Needed: 3,000 a year of the part that carries the rear bearing, holding brake and resolver of a servo motor. Datum: the housing's rear end face, z = 0, z rearwards.

- Housing: bore 128 mm. Rear cover: bore 106 mm, clamped behind this part. Both joints take 1.5 mm O-rings. Four M6 bolts pass at (±38.9, ±60.0), a 4 mm dowel at (60.0, 38.9).
- Bearing 47 x 14 mm, z = 18 to 32, fixed endways; 220 N across, 120 N rearwards.
- Brake: body 80 mm, back at z = 13, four M4 threads on a 72 mm circle at 45°. Its 47 mm spigot reaches z = 18 and must clamp the bearing. It holds 18 N m.
- Resolver stator: 52.4 mm, z = 40.3 to 54.3, turned to set its angle, then held by three M4 cleats.
- Three M3 board pillars. Cleats and pillars alternate every 60° on a 62 mm circle, with seats at z = 54.
- Seven motor leads pass at 43 mm radius, centred on -x.

Bearing, brake and resolver must share one axis, so one piece carries all three seats. At 3,000 a year a pressure die pays, and A380 fills the thin walls; the seats, spigots and joint faces are then turned.

The shape is a cup that takes the brake, with a boss behind it. The cup's floor lies at z = 13.2, so 0.2 mm stays open behind the brake's body. Its four screws therefore press the spigot on the bearing's outer ring, against a 3 mm shoulder at z = 32. No separate bearing cap is needed.

The screws go in from behind through a web of 4.8 mm. The boss continues to the resolver's bore, and six 8 mm posts round it carry cleats and pillars. The posts end 0.3 mm below the resolver's rear face, so the cleats bear on it.

A curved window 8 mm wide over 44° lets the leads through. Only a 2.5 mm rim lies between housing and cover, which keeps the motor short.

The part in build123d (millimetres):

```python
"""Rear shield."""

import functools
import math
from build123d import *

STOCK, DRAFT = 0.8, 2  # of a die casting: on every machined face, and on its walls
PITCH = {3: 0.5, 4: 0.7, 5: 0.8, 6: 1, 8: 1.25}
TAP_DRILL = {3: 2.5, 4: 3.3, 5: 4.2, 6: 5, 8: 6.8}
CLEARANCE = {3: 3.4, 4: 4.5, 5: 5.5, 6: 6.6}
DRILL_POINT = 140
LEAD_IN = 0.5
SPIGOT_PLAY = 0.06
FLANGE = 140
FLANGE_T = 14
FLANGE_WEB = 5
SPIGOT_L, SPIGOT_WALL = 6, 4
GROOVE_W, GROOVE_DEPTH = 2, 1.15
GROOVE_FROM = 1.5  # from the shoulder of a spigot
HOUSING_L = 200
HOUSING_D = 139
FLAT_W, FLAT_SLOPE = 49, 25
TIE_R, TIE_ANGLE = 71.5, 33  # the ribs, from the middle of a flat
TIE_RIB_D, TIE_FILLET = 11, 1.5
DOWEL_HOLE = 4.1
STATOR_D = 128
REAR_BEARING = (20, 47, 14)  # 6204, fixed
REAR_BEARING_AT = 232
BRAKE_AT = 204
BRAKE_L = 23
BRAKE_D = 80
BRAKE_PCD = 72
BRAKE_NIP = 0.2  # left between it and the cup's floor, so that its spigot clamps the rear bearing as a cap does
RESOLVER_D = 52.4
POST_END_AT = 268
RESOLVER_L = 14
RESOLVER_PROUD = 0.3  # of the posts, so that the cleats bear on it
RIM_T = 2.5
CUP_D, CUP_WALL = 106, 4.5
REAR_BOSS_D, SHOULDER_D, SHOULDER_T, RESOLVER_RELIEF_D = 59, 41, 3, 48
POST_R, POST_D = 31, 8  # six screw posts round the bearing boss
POST_TAP = 9
LEAD_WINDOW_R = 43
LEAD_WINDOW_W = 8
LEAD_WINDOW_ARC = 44
SHIELD_AT = FLANGE_T + HOUSING_L
CUP_FLOOR_AT = BRAKE_AT + BRAKE_L + BRAKE_NIP
REAR_BEARING_END = REAR_BEARING_AT + REAR_BEARING[2]
RESOLVER_AT = POST_END_AT + RESOLVER_PROUD - RESOLVER_L


def polar(r, degrees):
    return r * math.cos(math.radians(degrees)), r * math.sin(math.radians(degrees))


def lean(depth, degrees):
    return depth * math.tan(math.radians(degrees))


TIE_X, TIE_Y = polar(TIE_R, 90 - TIE_ANGLE)
TIES = [(sx * TIE_X, sy * TIE_Y) for sx in (-1, 1) for sy in (-1, 1)]
DOWEL_XY = (TIE_Y, TIE_X)
STANDOFF_POSTS = [polar(POST_R, 120 * k) for k in range(3)]
CLEAT_ANGLES = [60 + 120 * k for k in range(3)]
CLAMP_POSTS = [polar(POST_R, angle) for angle in CLEAT_ANGLES]
BRAKE_SCREWS = [polar(BRAKE_PCD / 2, 45 + 90 * k) for k in range(4)]


def half_section(*corners):
    """A section to revolve about z: corners (r, z), or (r, z, radius) where one is rounded."""
    with BuildSketch(Plane.XZ) as sketch:
        Polygon(*[c[:2] for c in corners], align=None)
        for r, z, radius in (c for c in corners if len(c) > 2):
            fillet(sketch.vertices().sort_by_distance((r, z, 0))[0], radius)
    return sketch.sketch


def drill_depth(thread, depth):
    return depth + 1.6 * PITCH[thread]


def tapped_hole(thread, depth):
    """A blind tapped hole from z = 0 down, with the tap drill's run-on and point."""
    core, floor = TAP_DRILL[thread] / 2, drill_depth(thread, depth)
    with BuildPart() as hole:
        revolve(half_section((0, 0), (thread / 2, 0), (thread / 2, -depth), (core, -depth), (core, -floor), (0, -floor - lean(core, 90 - DRILL_POINT / 2))), Axis.Z)
    return hole.part


def housing_outline(z):
    """A round with four flats and eight ribs, four of which carry the tie bolts."""
    foot = 8
    with BuildSketch(Plane.XY.offset(z)) as outline:
        Circle(HOUSING_D / 2)
        with PolarLocations(FLANGE / 2 - foot / 2, 4, rotate=True):
            Trapezoid(FLAT_W + 2 * lean(foot, FLAT_SLOPE), foot, 90 - FLAT_SLOPE, rotation=-90)
        with Locations(*TIES, *[(y, x) for x, y in TIES]):
            Circle(TIE_RIB_D / 2)
        fillet([v for v in outline.vertices() if abs(math.hypot(v.X, v.Y) - HOUSING_D / 2) < 0.01 and min(abs(v.X), abs(v.Y)) > 1], TIE_FILLET)
        fillet([v for v in outline.vertices() if abs(min(abs(v.X), abs(v.Y)) - FLAT_W / 2) < 0.01], 1)
    return outline.sketch


def spigot(d, shoulder, way, length=SPIGOT_L):
    """Corners of a turned spigot with its O-ring groove and lead-in, from the shoulder to its end."""
    r = (d - SPIGOT_PLAY) / 2
    steps = [(r, 0), (r, GROOVE_FROM), (d / 2 - GROOVE_DEPTH, GROOVE_FROM), (d / 2 - GROOVE_DEPTH, GROOVE_FROM + GROOVE_W), (r, GROOVE_FROM + GROOVE_W), (r, length - LEAD_IN), (r - LEAD_IN, length)]
    return [(x, shoulder + way * z) for x, z in steps]


CUP_FLOOR = CUP_FLOOR_AT - SHIELD_AT
CUP_END = CUP_FLOOR - BRAKE_NIP + FLANGE_WEB
POST_END = POST_END_AT - SHIELD_AT
SHOULDER = REAR_BEARING_END - SHIELD_AT
SHOULDER_END = SHOULDER + SHOULDER_T
RESOLVER_SEAT = RESOLVER_AT - SHIELD_AT
CUP_PILOT_L = 7
BOSS_DRAFT = 1


def lead_window(more=0.0):
    with BuildSketch() as window:
        SlotArc(CenterArc((0, 0), LEAD_WINDOW_R, 180 - LEAD_WINDOW_ARC / 2, LEAD_WINDOW_ARC, mode=Mode.PRIVATE), LEAD_WINDOW_W + 2 * more)
    return window.sketch


@functools.cache
def rear_shield_blank():
    spigot_r, hollow, cup, room = STATOR_D / 2 + STOCK, STATOR_D / 2 - SPIGOT_WALL, CUP_D / 2 + STOCK, CUP_D / 2 - CUP_WALL
    nose, back, floor, end, step = -SPIGOT_L - STOCK, RIM_T + STOCK, CUP_FLOOR - STOCK, POST_END + STOCK, RIM_T + CUP_PILOT_L + STOCK
    bearing, lip, relief = REAR_BEARING[1] / 2 - STOCK / 2, SHOULDER_D / 2 - STOCK, RESOLVER_RELIEF_D / 2 - STOCK
    with BuildPart() as blank:
        extrude(housing_outline(-STOCK), amount=back + STOCK, taper=DRAFT)
        Cylinder(hollow + 2, 4 * RIM_T, mode=Mode.SUBTRACT)
        revolve(half_section(
            (spigot_r + lean(SPIGOT_L, DRAFT), -STOCK), (spigot_r, nose), (hollow, nose), (hollow - lean(SPIGOT_L, 2 * DRAFT), -STOCK, 1.5),  # spigot
            (room, -STOCK, 2), (room - lean(CUP_FLOOR, DRAFT + 1), floor, 1.5), (bearing, floor),  # the cup that holds the brake
            (bearing - lean(SHOULDER - CUP_FLOOR, DRAFT), SHOULDER - STOCK, 1), (lip, SHOULDER - STOCK), (lip - 0.3, SHOULDER_END + STOCK),  # bearing seat
            (relief, SHOULDER_END + STOCK, 1), (relief + lean(RESOLVER_SEAT - SHOULDER_END, DRAFT), RESOLVER_SEAT + STOCK),
            (RESOLVER_D / 2 - STOCK, RESOLVER_SEAT + STOCK, 0.8), (RESOLVER_D / 2 - STOCK + lean(POST_END - RESOLVER_SEAT, DRAFT), end),  # resolver seat
            (REAR_BOSS_D / 2, end), (REAR_BOSS_D / 2 + lean(end - CUP_END, BOSS_DRAFT), CUP_END, 1.5), (cup - 2.8, CUP_END, 2), (cup - 2.2, step),
            (cup, step), (cup + lean(CUP_PILOT_L, DRAFT), back), (spigot_r + lean(SPIGOT_L, DRAFT), back)), Axis.Z)
        with BuildSketch(Plane.XY.offset(CUP_END - 1)):
            with Locations(*STANDOFF_POSTS, *CLAMP_POSTS):
                Circle(POST_D / 2 + lean(end - CUP_END + 1, BOSS_DRAFT))
        extrude(amount=end - CUP_END + 1, taper=BOSS_DRAFT)
    return blank.part


far, bearing, lip, relief, seat = FLANGE, REAR_BEARING[1] / 2, SHOULDER_D / 2, RESOLVER_RELIEF_D / 2, RESOLVER_D / 2
with BuildPart() as shield:
    add(rear_shield_blank())
    revolve(half_section((far, 0), *spigot(STATOR_D, 0, -1), (0, -SPIGOT_L), (0, -10), (far, -10)), Axis.Z, mode=Mode.SUBTRACT)
    revolve(half_section((far, RIM_T), *spigot(CUP_D, RIM_T, 1, CUP_PILOT_L), (CUP_D / 2 - 1.3, RIM_T + CUP_PILOT_L), (CUP_D / 2 - 1.3, CUP_END), (far, CUP_END)), Axis.Z, mode=Mode.SUBTRACT)
    revolve(half_section(
        (0, 0), (BRAKE_D / 2 + 1, 0), (BRAKE_D / 2 + 1, CUP_FLOOR), (bearing + LEAD_IN, CUP_FLOOR), (bearing, CUP_FLOOR + LEAD_IN), (bearing, SHOULDER), (lip, SHOULDER), (lip, SHOULDER_END),
        (relief, SHOULDER_END), (relief, RESOLVER_SEAT), (seat, RESOLVER_SEAT), (seat, POST_END - LEAD_IN), (seat + LEAD_IN, POST_END), (far, POST_END), (far, POST_END + 5), (0, POST_END + 5)), Axis.Z, mode=Mode.SUBTRACT)
    with BuildSketch():  # the leads of winding, thermistor and brake pass here
        add(lead_window())
    extrude(amount=CUP_END + 1, mode=Mode.SUBTRACT)
    with Locations(*TIES):
        Hole(CLEARANCE[6] / 2)
    with Locations(DOWEL_XY):
        Hole(DOWEL_HOLE / 2)
    with Locations(*BRAKE_SCREWS):
        Hole(CLEARANCE[4] / 2)
    with Locations(*[(x, y, POST_END) for x, y in CLAMP_POSTS]):
        add(tapped_hole(4, POST_TAP + 0.5), mode=Mode.SUBTRACT)
    with Locations(*[(x, y, POST_END) for x, y in STANDOFF_POSTS]):
        add(tapped_hole(3, POST_TAP - 1), mode=Mode.SUBTRACT)

result = shield.part
```
